A small robot car carries each wheel on the shaft of a gearmotor. This part holds the gearmotor on a 1.6 mm deck. Datum: deck top under the gearbox's front face, x outward along the shaft, z up.

- Gearbox: 12 wide, 10 high, 9 long, open at its sides; shaft axis at z 6.6. The motor can behind it has the same width and height.
- Gearbox front: boss 3.9 × 0.6; two M1.6 threads, 1 deep, at y ±4.5.
- Deck holes: 2.4 at x -6.5, y ±10; 2.1 at x -2.5, y ±6.6.
- Keep clear of a 4 mm hexagon post at x -2, y 15 or -15, a wheel from x 3 outward, and a deck at z 20. The wheel's inner face is hollow within 13 of the shaft's axis; a coupling on the shaft starts there at x 3.8.
- Loads: 0.064 N m about the shaft; at the wheel, x 16, 2.5 N upward and 1.4 N along x at floor level, z -17.4.
- Fingers must not reach the gears.
- 8,000 a year, indoors.

The gears have to be shut in, so the bracket is a socket and not a clip. Its bay is 10.5 long: it covers the 9 mm gearbox and laps 1.5 over the can. Walls are about 1.5.

I mould it in ABS. A slide from behind forms the bay and the holes in the front wall, so the bay widens by 0.6° a side towards its mouth.

The front wall is 1.8 thick, so that M1.6 × 3 screws fill the gearbox's 1 mm threads. They take the torque as 64 / 9 = 7 N each. Their heads, 1.3 high, reach x 3.1: into the wheel's hollow, but 0.7 short of the coupling.

The wheel tries to tip the bracket about its back edge, 4 mm behind the deck screws: (2.5 × 26.5 + 1.4 × 17.4) / 4 = 23 N, or 11 N a screw. Two bosses, 8.6 high, give 2.2 mm tapping screws a long grip. Two 2 mm pegs in the 2.1 holes square the part, and at 1.3 long they stay inside the deck.

The part in CadQuery (millimetres):

```python
"""Motor bracket."""

from math import radians, tan
import cadquery as cq

DRAFT = 1
BORE_DRAFT = 0.6
MOTOR_W, MOTOR_H = 12, 10
MOTOR_THREADS = 9
MOTOR_SCREW_HOLE = 1.8
AXLE_OVER_DECK = 6.6
BOSS_D = 4.4
BOSS_PILOT = 1.75
M2_HOLE = 2.4
BRACKET_WALL, BRACKET_PLAY, BRACKET_FRONT, BAY_L, BAY_LEAD, BOSS_HOLE = 1.5, 0.1, 1.8, 10.5, 0.4, 4
EAR_X, EAR_Y, EAR_R, EAR_H, EAR_BOSS_H = -6.5, 10, 3.6, 2, 8.6  # bosses for 2.2 tapping screws
DOWEL_X = -2.5
DOWEL_Y = 6.6
DOWEL_D = 2
DOWEL_L = 1.3


def bracket_body():
    """The bracket's outside. The origin is on the deck under the gearbox's face; the shaft points to +x."""
    slope = tan(radians(DRAFT))
    high = AXLE_OVER_DECK + MOTOR_H / 2 + BRACKET_PLAY + BRACKET_WALL
    front, back = BRACKET_FRONT + AXLE_OVER_DECK * slope, -BAY_L
    body = (
        cq.Workplane("XY")
        .center((front + back) / 2, 0)
        .rect(front - back, MOTOR_W + 2 * (BRACKET_PLAY + BRACKET_WALL + high * slope))
        .extrude(high, taper=DRAFT)
        .faces(">Z")
        .edges("|X")
        .fillet(BRACKET_WALL)
    )
    for wide, height in ((2 * EAR_R, EAR_H), (BOSS_D + 2 * EAR_BOSS_H * slope, EAR_BOSS_H)):
        ears = (
            cq.Workplane("XY")
            .center(EAR_X, 0)
            .slot2D(2 * EAR_Y + wide, wide, 90)
            .extrude(height, taper=DRAFT)
        )
        body = body.union(ears)
    dowels = (
        cq.Workplane("XY")
        .pushPoints([(DOWEL_X, DOWEL_Y), (DOWEL_X, -DOWEL_Y)])
        .circle(DOWEL_D / 2)
        .extrude(-DOWEL_L)
        .edges("<Z")
        .chamfer(0.3)
    )
    return body.union(dowels)


def bracket_bay():
    """The gearbox's room, with a lead-in at its mouth and the holes for the boss and the two screws."""
    face = cq.Plane((0, 0, AXLE_OVER_DECK), (0, 1, 0), (1, 0, 0))
    grow = BRACKET_PLAY + BAY_L * tan(radians(BORE_DRAFT))
    sections = [
        cq.Sketch()
        .rect(MOTOR_W + 2 * room, MOTOR_H + 2 * room)
        .vertices()
        .fillet(0.4 + room)
        .reset()
        .moved(cq.Location((0, 0, -depth)))
        for depth, room in ((0, BRACKET_PLAY), (BAY_L - 2 * BAY_LEAD, grow), (BAY_L, grow + BAY_LEAD))
    ]
    bay = cq.Workplane(face).placeSketch(*sections).loft(ruled=True)
    holes = (
        cq.Workplane(face)
        .circle(BOSS_HOLE / 2)
        .pushPoints([(-MOTOR_THREADS / 2, 0), (MOTOR_THREADS / 2, 0)])
        .circle(MOTOR_SCREW_HOLE / 2)
        .extrude(BRACKET_FRONT + 0.1)
    )
    lead = cq.Solid.makeCone(BOSS_HOLE / 2 + 0.3, BOSS_HOLE / 2, 0.3, pnt=face.origin, dir=face.zDir)
    return bay.union(holes).union(cq.Workplane(obj=lead))


bracket = bracket_body().cut(bracket_bay())
for y in (EAR_Y, -EAR_Y):
    foot = cq.Vector(EAR_X, y, 0)
    pilot = cq.Solid.makeCone(BOSS_PILOT / 2 + 0.04, BOSS_PILOT / 2 - 0.04, EAR_BOSS_H, pnt=foot)
    lead_in = cq.Solid.makeCone(M2_HOLE / 2, BOSS_PILOT / 2, 0.5, pnt=foot)
    bracket = bracket.cut(cq.Workplane(obj=pilot)).cut(cq.Workplane(obj=lead_in))

result = bracket
```
